Five of a robot vacuum cleaner's screws are driven from below, each at the bottom of a deep round hole in its belly. We need a plug that closes such a hole flush with the belly, keeps dust and hair out, and can be prised out for repair. The hole is 6.7 mm across at its mouth and narrows by half a degree a side; the screw head lies at least 22 mm inside. The belly runs 5 mm over the floor, among grit, damp and vibration, and nothing else holds the plug. Make 500,000 a year.

Only its own squeeze can hold the plug, so it is moulded in EPDM rubber, which stands damp and stays elastic. It is 7.4 mm across for a 6.7 mm hole, so it is compressed by about a tenth all round.

At 3 mm long it takes little of the 22 mm of free depth and stays well clear of the screw. A hollow 4 mm wide and 1.6 mm deep in the back leaves a ring that gives way as the plug goes in, while 1.4 mm of solid rubber closes the face. Both rims have a 0.4 mm chamfer: the inner one leads the plug into the hole, and the outer one leaves a small groove for a blade to prise it out. The core for the hollow draws straight out of the back, so the mould needs no slides.

The part in build123d (millimetres):

```python
"""Screw plug."""

import math
from build123d import *

TOWER_BORE = 6.7


def tan(degrees):
    return math.tan(math.radians(degrees))


def post(at, d, z0, z1, draft=0.5):
    """A round boss or pin, d across at z0."""
    plane, length = Plane((at[0], at[1], z0), z_dir=(0, 0, z1 - z0)), abs(z1 - z0)
    return Solid.make_cone(d / 2, d / 2 - length * tan(draft), length, plane) if draft else Solid.make_cylinder(d / 2, length, plane)


with BuildPart() as plug:
    add(post((0, 0), TOWER_BORE + 0.7, 0, 3))  # soft, and squeezed by a tenth
    chamfer(plug.edges().filter_by(GeomType.CIRCLE), 0.4)
    add(post((0, 0), 4, 3, 1.4, 2), mode=Mode.SUBTRACT)

result = plug.part
```
